The outer wall of a round floor-mopping robot stands on its chassis and carries the top disc; 200,000 are needed a year. Radii are from the robot's axis, heights from the floor, and angles have the front at 270°. The chassis has a rim of 110.2 mm radius from 22 to 28 mm high, with gaps 13.2 mm wide for the wall behind the side grooves (at about 189 and 351°) and 4.8 mm wide at the switch (294.5°), and five towers at radius 100.5 (6, 54, 126, 174, 270°), each with a 5.8 mm socket whose floor is at 44 and a 2.6 mm tapping screw from below. The disc, radius 92.4, lies from 56 to 58; its four 5.5 mm bosses reach down to 49.5 at radius 88.3 (54, 126, 234, 306°). A tank lid 76 mm wide, 94 over its screw ears, rises inside; its rear end is rounded to radius 86.7. A slide switch at 294.5° has its body top at 25.7 and a lever that moves 2 mm. At 90° a micro USB plug, 10.6 by 8.5 mm, enters at height 30.8, and a fingernail lifts a cover at radius 92.4. A hand presses the front rim with 100 N; splashes are usual.

This is a large visible wall with many bosses, so it is injection moulded in ABS, 2 mm thick, with a polished cavity. The skirt leans from radius 112.5 at its foot to 112 at the shoulder, which frees it from the mould, and clears the chassis rim by 0.3 mm.

A ledge from radius 87 outward carries the disc and lets the tank lid pass. Between disc and rim a channel 4.1 mm wide stays open, with a scoop 3.2 mm deep behind the cover for the fingertip.

Five bosses hang from the rim into the towers. The front one stands under the hand: 100 N on about 12 mm² of seat is 8 MPa. Four cups take the disc's bosses and screws.

The lower edge has a 6.4 by 3.5 mm notch for the lever, and one for the socket with a recess at least 12 mm wide for the plug. The sides of the lever's notch and of the recess lean 3° where cavity and core shut off, so no slide is needed. A thin rib ends 0.2 mm over the switch and holds it down. Two shallow grooves mark the sides.

CAD program (build123d, mm):

```python
"""Shell."""

import math
from build123d import *

WALL, RIB, DRAFT, LEAST_DRAFT = 2, 1.2, 1, 0.6
LEAD = 0.3  # lead-in of bores and spigots
ROOT = 0.6
SHUT_OFF = 3  # draft of the openings that cavity and core form by shutting on each other
PLAY = 0.15  # a side, between mouldings
BOSS_D = 5.5
PILOT_D = 2.05
CLEAR_D = 2.9
CUP_D = 9.6
SHELL_R, SKIRT_R, RIM_R, CHANNEL_R = 112, 112.5, 105.7, 96.5
TOP_Z, SHOULDER_Z, DECK_TOP = 58, 51.8, 22
LEDGE_Z = TOP_Z - WALL
GROOVE_AT, GROOVE_SKEW, GROOVE_W, GROOVE_DEEP = (104, -18), 17.5, 8.6, 1.7
SCOOP_Y, SCOOP_R, SCOOP_DEEP = 95, 8, 3.2
SWITCH_ANGLE, SWITCH_NOTCH_W, SWITCH_NOTCH_H = -65.5, 6.4, 3.5
LEDGE_R, CUP_Z, TOWER_Z = 87, 49.5, 44
DISC_SCREW_R, DISC_SCREW_ANGLES = 88.3, (54, 126, 234, 306)
TOWER_R, TOWER_ANGLES = 100.5, (6, 54, 126, 174, 270)
DISC_R = 92.4
DECK_Z = DECK_TOP - WALL
END_PLAY = 0.2
BOARD_T = 1.6
USB_BOARD_Z = 28
USB_H = 2.5
USB_NOTCH_W = 8.6
USB_RECESS_W, USB_RECESS_Y = 13.5, 111.5  # at its foot; for a plug body of 10.6 x 8.5
SWITCH_W = 3.7
SWITCH_FACE_R = 108


def polar(radius, angle):
    return radius * math.cos(math.radians(angle)), radius * math.sin(math.radians(angle))


def lean(height, draft=DRAFT):
    return abs(height) * math.tan(math.radians(draft))


DISC_SCREWS = [polar(DISC_SCREW_R, a) for a in DISC_SCREW_ANGLES]
TOWERS = [polar(TOWER_R, a) for a in TOWER_ANGLES]
GROOVES = [Location((GROOVE_AT[0], GROOVE_AT[1]), GROOVE_SKEW), Location((-GROOVE_AT[0], GROOVE_AT[1]), 180 - GROOVE_SKEW)]


def turned(*corners):
    """A body of revolution about Z, from the corners (r, z) of its section; a third number rounds that corner."""
    with BuildPart() as body:
        with BuildSketch(Plane.XZ) as section:
            Polygon(*[corner[:2] for corner in corners], align=None)
            for r, z, radius in (corner for corner in corners if len(corner) == 3):
                fillet(section.vertices().sort_by_distance((r, z, 0))[0], radius)
        revolve(axis=Axis.Z)
    return body.part


def drafted(outline, root, tip, draft=DRAFT):
    """The outline at height root, drawn up or down to height tip and narrowing on the way."""
    with BuildPart() as body:
        extrude(outline, abs(tip - root), taper=draft)
    return Pos(0, 0, root) * (body.part if tip > root else body.part.mirror(Plane.XY))


def oblong(length, width, corner=0, at=(0, 0), turn=0):
    with BuildSketch() as outline:
        with Locations(Location(at, turn)):
            if corner >= width / 2:
                SlotOverall(length, width)
            elif corner:
                RectangleRounded(length, width, corner)
            else:
                Rectangle(length, width)
    return outline.sketch


def rib(start, end, root, tip, thick=RIB):
    run = Vector(end) - Vector(start)
    middle = (Vector(start) + Vector(end)) / 2
    return drafted(oblong(run.length, thick + lean(tip - root), at=(middle.X, middle.Y), turn=math.degrees(math.atan2(run.Y, run.X))), root, tip, DRAFT / 2)


def post(d, root, tip, draft=DRAFT):
    """A round post, d across at its chamfered tip."""
    back = math.copysign(LEAD, root - tip)
    return turned((0, root), (d / 2 + lean(tip - root, draft), root), (d / 2, tip + back), (d / 2 - LEAD, tip), (0, tip))


def bore(d, mouth, end, draft=0):
    """A cored hole with a lead-in at its mouth, d across at its far end."""
    wide = d / 2 + lean(end - mouth, draft)
    return turned((0, mouth), (wide + LEAD, mouth), (wide, mouth + math.copysign(LEAD, end - mouth)), (d / 2, end), (0, end))


def pilot(mouth, end, d=PILOT_D):
    """The hole for a tapping screw: d across at half its depth, with just the draft that frees its core pin."""
    return bore(d - lean(end - mouth, LEAST_DRAFT), mouth, end, LEAST_DRAFT)


def screw_cups(places):
    """Cups that hang under the top disc, each with a floor for a screw."""
    with Locations(*places):
        add(post(CUP_D, LEDGE_Z, CUP_Z - WALL))
        add(bore(BOSS_D + 2 * PLAY, LEDGE_Z, CUP_Z, DRAFT), mode=Mode.SUBTRACT)
        add(bore(CLEAR_D, CUP_Z - WALL, CUP_Z), mode=Mode.SUBTRACT)


def shell_notches():
    """Openings in the skirt's lower edge: the side switch's and the charging socket's, with a recess that lets the plug go home."""
    usb_top = USB_BOARD_Z + BOARD_T + USB_H + 0.5
    switch = oblong(6, SWITCH_NOTCH_W + lean(SWITCH_NOTCH_H, SHUT_OFF), at=polar(SHELL_R, SWITCH_ANGLE), turn=SWITCH_ANGLE)
    recess_sides = drafted(oblong(USB_RECESS_W, 8, at=(0, USB_RECESS_Y)), DECK_TOP, usb_top + 3, SHUT_OFF)
    return [drafted(switch, DECK_TOP, DECK_TOP + SWITCH_NOTCH_H, SHUT_OFF),
            drafted(oblong(USB_NOTCH_W, 6, at=(0, USB_RECESS_Y)), DECK_TOP, usb_top),
            drafted(oblong(2 * USB_RECESS_W, 8, at=(0, USB_RECESS_Y + 4)), DECK_TOP, usb_top + 3) & recess_sides]


floor = [(RIM_R - 1, LEDGE_Z), (SHELL_R - GROOVE_DEEP, SHOULDER_Z - 1), (SKIRT_R - GROOVE_DEEP, DECK_TOP)]
with BuildPart() as shell:
    add(turned((SKIRT_R, DECK_TOP), (SHELL_R, SHOULDER_Z), (RIM_R, TOP_Z), (CHANNEL_R, TOP_Z), (CHANNEL_R - 0.2, LEDGE_Z), (LEDGE_R, LEDGE_Z),
               (LEDGE_R, LEDGE_Z - WALL), (CHANNEL_R + WALL - 0.2, LEDGE_Z - WALL), (CHANNEL_R + WALL, LEDGE_Z, ROOT), (RIM_R - 0.8, LEDGE_Z, WALL),
               (SHELL_R - WALL, SHOULDER_Z - 0.8, WALL), (SKIRT_R - WALL, DECK_TOP)))
    # The two grooves; the wall steps in behind each
    backing = turned((CHANNEL_R + 1, LEDGE_Z - WALL), (floor[0][0] - 0.8, LEDGE_Z - WALL), (floor[1][0] - WALL, floor[1][1] - 0.8), (floor[2][0] - WALL, DECK_TOP),
                     (SKIRT_R - 1, DECK_TOP), (SHELL_R - 1, SHOULDER_Z - 0.4), (RIM_R - 0.4, TOP_Z - 1), (CHANNEL_R + 1, TOP_Z - 1))
    skin = turned((DISC_R, LEDGE_Z), *floor, (SKIRT_R + 2, DECK_TOP), (SKIRT_R + 2, TOP_Z), (DISC_R, TOP_Z))
    for groove in GROOVES:
        add(backing & (groove * drafted(oblong(30, GROOVE_W + 2 * WALL), TOP_Z, DECK_Z, LEAST_DRAFT)))
        add(skin & (groove * drafted(oblong(30, GROOVE_W), TOP_Z, DECK_Z, LEAST_DRAFT)), mode=Mode.SUBTRACT)
    # Finger scoop behind the cover
    with Locations((0, SCOOP_Y)):
        under = TOP_Z - SCOOP_DEEP - WALL + 0.3
        add(turned((0, under), (SCOOP_R / 2, under), (SCOOP_R - 0.5, LEDGE_Z), (0, LEDGE_Z)))
    with Locations((0, SCOOP_Y, TOP_Z + SCOOP_R - SCOOP_DEEP)):
        Sphere(SCOOP_R, rotation=(90, 0, 0), mode=Mode.SUBTRACT)
    add(shell_notches(), mode=Mode.SUBTRACT)
    # Bosses, cups and the rib that holds the side switch down
    with Locations(*TOWERS):
        add(post(BOSS_D, LEDGE_Z, TOWER_Z))
        add(pilot(TOWER_Z, LEDGE_Z + 0.4), mode=Mode.SUBTRACT)
    screw_cups(DISC_SCREWS)
    add(rib(polar(SWITCH_FACE_R - 3, SWITCH_ANGLE), polar(SHELL_R - 1, SWITCH_ANGLE), LEDGE_Z, DECK_TOP + SWITCH_W + END_PLAY, 1)
        & turned((0, DECK_TOP), (SKIRT_R - 1, DECK_TOP), (SHELL_R - 1, SHOULDER_Z - 0.4), (RIM_R - 0.4, TOP_Z - 1), (0, TOP_Z - 1)))

result = shell.part
```
